Users close our vacuum flange clamp with their fingers, without tools. This nut does the closing: it runs on a swinging M5 x 0.8 eye bolt and draws the clamp's two halves together.

It bears on a loose steel washer, 10 mm across. Taking the washer's outer face as datum, the bolt's end stands 18.3 mm out with the clamp shut, and up to 20 mm out when it is drawn right up. Over a loose joint, we estimate that only about 4 mm of bolt comes through, and the nut has to catch on that. The clamp's 50 mm ring passes 9.8 mm from the bolt's axis at the datum and curves away further out.

Allow for a hard twist of 1 N·m, which pulls the bolt with about 1 kN. It is used in room air at 5 to 60 °C and handled often, and may stay on during a 150 °C bake. One goes with each valve, 3,000 a year.

Two things set the layout: the nut must catch on 4 mm of bolt, yet let 20 mm pass through. The M5 thread therefore starts right at the bearing face and runs for 10 mm. Beyond it the hole widens to 5.2 mm and goes out through the end, so the bolt never bottoms. At 1 kN the thread sees about 1,000 / (π × 5 × 10) = 6 MPa. Zinc creeps at 150 °C, so a bake with the clamp tight must be tested.

I die-cast it in zinc, which gives the wings and their sunk grips in one shot; at 3,000 a year, milling them would cost too much. It is then tapped and nickel plated for handling.

The base is 11 mm across and covers the washer. The wings widen away from it to 17.8 mm across their rounded corners and clear the clamp's ring as they turn. At 1 N·m the fingers push with 1 / 0.0178 = 56 N on each tip. The wings are 3.2 mm thick, 2.2 mm at the sunk grips, and their edges have 6° of draft. A tapering pad fills the space between them on each side. The pad's two ends lean 2° towards each other on the way out, so that it leaves the die; if the end nearest the base leaned the other way, it would catch by about 0.03 mm. The nut is 22 mm long.

CAD program (CadQuery, mm):

```python
"""Wing nut."""

import math

import cadquery as cq

EDGE = 0.3
CAST_DRAFT = 2
BOLT_D = 5
WING_L, WING_SPAN, WING_T, WING_RIM, WING_SINK, WING_KNEE = 22, 18.5, 3.2, 1.6, 0.5, 12
WING_HUB_D, WING_HUB_L, WING_NOSE_D, WING_NOSE_L, PAD_W, PAD_L, PAD_T = 11, 3, 6.8, 21, 5.4, 15, 9.9
WING_THREAD, WING_BORE = 10, 5.2  # past its thread the nut is bored through for the bolt


def barrel(d, z0, z1):
    """A cylinder on the z axis from z0 to z1."""
    return cq.Workplane("XY", origin=(0, 0, z0)).circle(d / 2).extrude(z1 - z0)


def outline(points, y):
    """A flat face at y through (x, z) points."""
    return cq.Face.makeFromWires(cq.Wire.makePolygon([cq.Vector(px, y, pz) for px, pz in points], close=True))


def pad_section(z, thick, lean):
    """Half of the pad's section at height z, tilted by lean."""
    plane = cq.Plane(cq.Location((0, 0, z), (1, 0, 0), lean))
    depth = thick / 2
    narrow = PAD_W / 2 - depth * math.tan(math.radians(2 * CAST_DRAFT))
    points = [(-PAD_W / 2, 0, 0), (-narrow, -depth, 0), (narrow, -depth, 0), (PAD_W / 2, 0, 0)]
    return cq.Wire.makePolygon([plane.toWorldCoords(p) for p in points], close=True)


holes = True

hub, tip, pad = WING_HUB_D / 2, WING_SPAN / 2, PAD_W / 2

wing = outline([(1, WING_HUB_L), (hub - 0.7, WING_HUB_L), (tip - 1.4, WING_KNEE), (tip, WING_L), (pad + 1.5, WING_L), (1, WING_L - 3)], 0)
wing = wing.fillet2D(1.5 * WING_RIM, [v for v in wing.Vertices() if v.Z > WING_HUB_L + 0.01 and v.X > 1.01])
nut = cq.Workplane("XZ").add(wing.outerWire()).toPending().extrude(WING_T / 2, taper=3 * CAST_DRAFT)

# sunk grip inside a raised rim
panel = outline([(pad + 0.7, WING_HUB_L + WING_RIM), (tip - 2 * WING_RIM, WING_KNEE), (tip - 2, WING_L - WING_RIM), (pad + 0.7, WING_L - WING_RIM)], -WING_T / 2)
panel = panel.fillet2D(0.9, panel.Vertices())
grip = cq.Workplane("XZ", origin=(0, -WING_T / 2, 0)).add(panel.outerWire()).toPending().extrude(-WING_SINK, taper=20)
nut = nut.cut(grip).mirror("YZ", union=True)

# pad between the wings, thinning to the tip; its ends lean together outwards, to leave the die
half_pad = cq.Solid.makeLoft([
    pad_section(WING_NOSE_L - PAD_L, PAD_T, -CAST_DRAFT),
    pad_section(WING_NOSE_L - EDGE, WING_NOSE_D + EDGE, CAST_DRAFT),
])
nut = nut.union(cq.Workplane(obj=half_pad)).mirror("XZ", union=True)

body = (
    cq.Workplane("XZ")
    .polyline([(0, 0), (hub, 0), (hub - 0.5, WING_HUB_L + 1), (WING_NOSE_D / 2, WING_NOSE_L), (0, WING_NOSE_L)])
    .close()
    .revolve(360, (0, 0, 0), (0, 1, 0))
)
nut = nut.union(body)

if holes:
    nut = nut.cut(barrel(BOLT_D, 0, WING_THREAD)).cut(barrel(WING_BORE, WING_THREAD, WING_L))

result = nut
```
